Most of a bandsaw's dust comes down with the band just below the table. This part walls off a dust chamber there, above the lower wheel. x = 0, z = 518 is the wheel's centre, y = 0 the housing's front; the tyre's radius is 235 mm.

The chamber lies between the front rim (y = 3), the back wall (y = 192), the right wall (x = 303) and the deck (z = 809). The dust is drawn off through a port in the back wall, an opening of 48 mm radius about x = 230, z = 662, crossed by two diagonal bars 4 mm wide. The housing's corners have bends of 3 mm inner radius. The door carries the chamber's wall on: upright at x = 159 down to z = 708, then falling 40° to the right.

The band runs down at x = 235. It is up to 40 mm wide, centred on y = 55, and is slipped in from the front. A plastic insert, 64 mm along the slope and 96 mm deep from y = 4, then closes round it. The insert's middle is 90 mm down the slope. Its clamp has M5 screws 47 mm to each side, at y = 45. 500 a year.

The chute is one strip of 3 mm S235, laser-cut and bent once, then welded into the housing and coated with it. One bend gives both the upright wall and the sloping floor, without a seam where dust would escape.

The bend is the point nearest the wheel and clears the tyre by about 13 mm. From there a 40° slope only moves away from it; a steeper one would come closer.

A slot 28 mm wide, open at the front edge, lets the band in. Seen from above, it leaves over 8 mm on each side of the band, enough to thread it by hand. It runs back to y = 85, 10 mm past the widest band. The insert covers it, but for 1 mm at the front edge.

The clamp's M5 threads are tapped in the sheet. The lower end just reaches the right wall, and its corners are notched round the housing's bends.

The chamber is not closed at the port. The floor's rear edge crosses the opening for about 95 mm, with only one 4 mm bar behind it to meet or be welded to. About a third of the opening lies below the floor and draws from the wheel's space, and dust can drop past the edge there. The housing must change: its opening has to end at the floor's top face, with the wall left whole below. The chamber keeps all the opening it has now.

The model, in CadQuery:

```python
"""Dust chute."""

from math import cos, radians, sin, tan
import cadquery as cq

SIDE = 306
DEPTH = 195
WALL = 3
REAR = DEPTH - WALL  # inner face of the back walls
DECK_Z = 815
DECK_T = 6
CHUTE_X, CHUTE_Z, CHUTE_SLOPE, INSERT_AT, INSERT_SCREWS = 159, 708, 40, 90, [(x, 45) for x in (-47, 47)]

AT_INSERT = (
    cq.Workplane("XY", origin=(CHUTE_X, 0, CHUTE_Z))
    .transformed(rotate=(0, CHUTE_SLOPE, 0))
    .transformed(offset=(INSERT_AT, 0, WALL))
)

end = SIDE - WALL - 2
slope = radians(CHUTE_SLOPE)
top = DECK_Z - DECK_T
end_z = CHUTE_Z - (end - CHUTE_X) * tan(slope)
bend_x, bend_z = CHUTE_X + WALL, CHUTE_Z + WALL * cos(slope) / (1 + sin(slope))
middle = (WALL + REAR) / 2

chute = (
    cq.Workplane("XZ", origin=(0, WALL, 0))
    .polyline([
        (CHUTE_X, top),
        (CHUTE_X, CHUTE_Z),
        (end, end_z),
        (end + WALL * sin(slope), end_z + WALL * cos(slope)),
        (bend_x, bend_z),
        (bend_x, top),
    ])
    .close()
    .extrude(WALL - REAR)
    .edges(cq.selectors.NearestToPointSelector((CHUTE_X, middle, CHUTE_Z)))
    .fillet(2 * WALL)
    .edges(cq.selectors.NearestToPointSelector((bend_x, middle, bend_z)))
    .fillet(WALL)
)

# the band's way in
chute = chute.cut(AT_INSERT.pushPoints([(9, 0)]).box(28, 170, 10, combine=False))
chute = chute.cut(AT_INSERT.pushPoints(INSERT_SCREWS).circle(2.5).extrude(5, both=True))
# clear of the housing's bends
chute = chute.cut(AT_INSERT.pushPoints([(97, y) for y in (WALL, REAR)]).box(12, 8, 10, combine=False))

result = chute
```
